This lid closes a button box beside a machine's loading area and carries two push buttons.

- The box under it is 135 mm wide and 104.5 mm deep. Its open front is 27 mm high; from there the cheeks rise at 45° to a top 105 mm above the deck. These are outside sizes, with the lid on.
- The box has four M3 threads under the slope, 118 mm across by 72 mm along it, about the slope's middle.
- Buttons: 22 mm size, with a 29.5 mm collar in front and a contact block 30 mm wide and 36 mm high behind.
- Both buttons sit side by side at the middle of the slope.
- A startled operator may hit one with 100 N.
- The lid comes off upward for wiring. Oil mist; 120 a year.

Front, slope and top are one strip of DC01 sheet with two 45° bends. It has no side walls, so it lifts straight off the box with its buttons. It ends 0.5 mm above the deck, so that it seats on the box and not on the deck.

The buttons are 55 mm apart, which leaves 25 mm between the contact blocks for fingers and wires. Their holes are 22.3 mm. Four 3.4 mm holes match the box's threads.

The sheet is 1.52 mm thick. A 100 N blow on one button, with the lid taken as a strip supported at both cheeks, gives 100 × 40 × 95 / 135 = 2,800 N·mm. The 110 mm slope, less the button's hole, has a modulus of 34 mm³, so the stress is about 83 N/mm². DC01 bears that without a dent, and the two bends stiffen it further.

The part in CadQuery (millimetres):

```python
"""Pod lid."""

import math
import cadquery as cq

SKIN = 1.52
CLEAR = {3: 3.4, 4: 4.5, 5: 5.5, 6: 6.6, 8: 9, 10: 11, 12: 13.5, 16: 17.5}
BUTTON_HOLE = 22.3
POD_W = 135
POD_D = 104.5
POD_H = 105
POD_NOSE = 27
POD_BUTTONS, POD_SCREWS = 55, (118, 72)
RIGHT = (1, 0, 0)

POD_RUN = POD_H - POD_NOSE
POD_FACE = cq.Plane(origin=(0, POD_RUN / 2, POD_NOSE + POD_RUN / 2), xDir=RIGHT, normal=(0, -1, 1))  # the middle of the slope


def make_pod_lid():
    shift = SKIN * math.tan(math.radians(45 / 2))  # of the inside corners along the sheet, at 45 degree bends
    outside = [(POD_RUN, POD_H), (0, POD_NOSE)]
    inside = [(SKIN, POD_NOSE - shift), (POD_RUN + shift, POD_H - SKIN)]
    lid = (
        cq.Workplane("YZ", origin=(-POD_W / 2, 0, 0))
        .polyline([(POD_D, POD_H), *outside, (0, 0.5), (SKIN, 0.5), *inside, (POD_D, POD_H - SKIN)])
        .close()
        .extrude(POD_W)
    )
    for corners, radius in ((inside, SKIN), (outside, 2 * SKIN)):
        for y, z in corners:
            lid = lid.edges("|X").edges(cq.selectors.NearestToPointSelector((0, y, z))).fillet(radius)
    return (
        lid.copyWorkplane(cq.Workplane(POD_FACE))
        .rarray(POD_BUTTONS, 1, 2, 1)
        .hole(BUTTON_HOLE, SKIN)
        .copyWorkplane(cq.Workplane(POD_FACE))
        .rarray(*POD_SCREWS, 2, 2)
        .hole(CLEAR[3], SKIN)
    )


result = make_pod_lid()
```
